Background: on a demolition machine, falling concrete can nick a cylinder's chromed rod, and the nick then cuts the seal. Two of the arm's cylinders need cover on their exposed side.

Datum: the pin axis in the rod's eye; distances run back toward the barrel.

- A flat pad on the eye, 44.5 mm from the cylinder's axis, has two M8 threads 16 mm to either side of centre, in line with the pin.
- The barrel is 75 mm in diameter. Its front end is 76 mm away with the cylinder closed, and 436 mm with the longer of the two open.
- The eye sits in a fork, whose plates stand at least 55 mm to either side of centre. On the longer cylinder, bosses of 60 mm diameter round the pin reach in to 42 mm from centre.
- The shorter cylinder's barrel has a 3 mm steel cheek on each side. Their outer faces are 40.5 mm from centre, and their edges reach 33 mm from the axis toward the guard.
- The rod must be shielded from lumps over 25 mm at every length, and nothing may rub.
- Lumps of concrete, mud, vibration.
- 300 a year.

The cover has to move with the rod, so it is fixed at the eye and slides over the barrel as the cylinder closes. A bellows would be cut by the first sharp lump.

Full stroke sets the length: the barrel's end is then 436 mm away, so the guard reaches back 440. It also runs 18 mm past the pin axis, 458 mm in all.

It is 3 mm mild steel sheet, laser-cut and bent. The flat web lies 44.5 mm from the axis and passes the 37.5 mm barrel with 7 mm to spare. Both edges are bent down toward the barrel, to 98 mm overall width. These lips shed debris to the sides and stiffen a strip that is held at one end only. They pass the fork's plates with 6 mm to spare, its bosses with 2.2 mm and the barrel's cheeks with 3.7 mm.

Two 9 mm holes take the M8 screws, so a battered guard is changed in minutes. The screws clamp only 3 mm of sheet and would shake loose if fitted dry, so they are set with medium-strength threadlocker. A hex key still undoes them, and each new guard takes a fresh drop on clean threads. The web has two slots of 110 × 22 mm, too narrow for a 25 mm lump.

The part in CadQuery (millimetres):

```python
"""Rod guard. It rides on the rod's eye and slides over the barrel.
x = 0 is over the pin's axis, and the barrel lies toward -x; z = 0 is the pad's face, 44.5 from the cylinder's axis, which lies below."""

import math
import cadquery as cq

T3 = 3.04
SHEET_BEND = 5  # inside radius in sheet to 3.42
CLEAR = {3: 3.4, 4: 4.5, 5: 5.5, 6: 6.6, 8: 9, 10: 11, 12: 13.5, 16: 17.5}
ROD_GUARD_LONG = 458
ROD_GUARD_SCREW = 16


def folded(path, thickness):
    """The section of a bent sheet with sharp corners, symmetric about y = 0, from the outer edge and bend on its +y side."""
    (edge_y, edge_z), (bend_y, bend_z) = path
    slope = math.atan2(bend_z - edge_z, edge_y - bend_y)
    half = [
        (edge_y, edge_z),
        (bend_y, bend_z),
        (bend_y - thickness * math.tan(slope / 2), bend_z - thickness),
        (edge_y - thickness * math.sin(slope), edge_z - thickness * math.cos(slope)),
    ]
    outer, inner = half[:2], half[2:]
    return outer + [(-y, z) for y, z in outer[::-1]] + [(-y, z) for y, z in inner[::-1]] + inner


guard = (
    cq.Workplane("YZ", origin=(18, 0, 0))
    .polyline(folded([(49, -10), (34, T3)], T3))
    .close()
    .extrude(-ROD_GUARD_LONG)
)
guard = guard.faces(">Z").edges("|X").fillet(SHEET_BEND + T3)
guard = guard.faces("|Z").faces("<Z").edges("|X").fillet(SHEET_BEND)

slots = cq.Workplane("XY").pushPoints([(-230, 0), (-365, 0)]).slot2D(110, 22).extrude(T3)
screws = (
    cq.Workplane("XY")
    .pushPoints([(0, y) for y in (-ROD_GUARD_SCREW, ROD_GUARD_SCREW)])
    .circle(CLEAR[8] / 2)
    .extrude(T3)
)  # its screws are set with medium-strength threadlocker

result = guard.cut(slots).cut(screws)
```
